A server blade of up to 11 kg slides upright into its bay on its bottom wall. This part keys its top edge in a groove in the bay's roof.

Datum: x from the blade's floor side, y from the top wall's front edge toward the rear, z up.

- Sits on the top wall, 1.0 mm steel, outer face at z = 382. The wall has three 2.6 mm holes at x = 38.5 and y = 86, 186 and 286.
- The groove runs from x = 32.75 to 46.25, and its roof is at z = 385.5. The blade may not stand above z = 385.
- The blade goes in rear end first and by hand, so the key must find the groove by itself.
- Side load about 7 N: 108 N of weight up to 25 mm off its support, over 385 mm of height.
- Slides dry on painted steel. Fitted at 20 °C, stored at -20 to 60 °C.
- 30,000 a year.

The load is small; low friction and easy entry matter more. I choose acetal, which slides dry, moulded in a plain two-plate mould.

The rail is 13 mm wide, 3 mm high and 232 mm long, which leaves 0.25 mm a side in the groove. Over the last 4 mm its rear end narrows to 7 mm, so it finds the groove when the blade is a few millimetres off. Two degrees of draft free it from the mould.

Three 2.5 mm rivets hold it. Their heads, 1.5 mm high, sit in 1.6 mm deep counterbores and stay below the sliding face.

Acetal grows about 0.1 mm per metre and kelvin more than steel. Over 100 mm and 40 K that is 0.4 mm. So only the middle hole is round. The outer two are slots 3.6 mm long. There the 4.4 mm rivet heads have 0.5 mm either way in their 5.4 mm counterbores, which sets the limit.

CAD program (OpenSCAD, mm):

```openscad
// Top rail.

$fn = 96;

HEIGHT = 382;
RIVET_HOLE = 2.6;
RAIL_X = [33, 46];
RAIL_Y = [70, 302];
RAIL_H = 3;
RAIL_RIVETS = [for (y = [86, 186, 286]) [38.5, y]];

x0 = RAIL_X[0];
x1 = RAIL_X[1];
y0 = RAIL_Y[0];
y1 = RAIL_Y[1];

TAPER = 2;
END_ANGLE = atan2(3, 4);  // slant of the cut corners, from the long sides
eps = 0.01;

// rounded corner, drafted towards the top
module corner(x, y, r) {
    translate([x, y, 0])
        cylinder(h = RAIL_H, r1 = r, r2 = r - RAIL_H * tan(TAPER));
}

module outline() {
    side_y = y1 - 4 - 2 * tan(END_ANGLE / 2);
    end_x = 3 + tan((90 - END_ANGLE) / 2);

    hull() {
        corner(x0 + 1, y0 + 1, 1);
        corner(x1 - 1, y0 + 1, 1);
        corner(x1 - 2, side_y, 2);
        corner(x1 - end_x, y1 - 1, 1);
        corner(x0 + end_x, y1 - 1, 1);
        corner(x0 + 2, side_y, 2);
    }
}

module rail() {
    difference() {
        outline();

        for (p = RAIL_RIVETS)
            translate([p[0], p[1], RAIL_H - 1.6])
                cylinder(h = 1.6 + eps, d = 5.4);

        translate([RAIL_RIVETS[1][0], RAIL_RIVETS[1][1], -eps])
            cylinder(h = RAIL_H + 2 * eps, d = RIVET_HOLE);
    }
}

// room to grow warm
module slots() {
    for (i = [0, 2])
        translate([RAIL_RIVETS[i][0], RAIL_RIVETS[i][1], -eps])
            linear_extrude(RAIL_H + 2 * eps)
                offset(r = 1.25)
                    offset(delta = -1.25)
                        square([RIVET_HOLE, RIVET_HOLE + 1], center = true);
}

translate([0, 0, HEIGHT])
    difference() {
        rail();
        slots();
    }
```
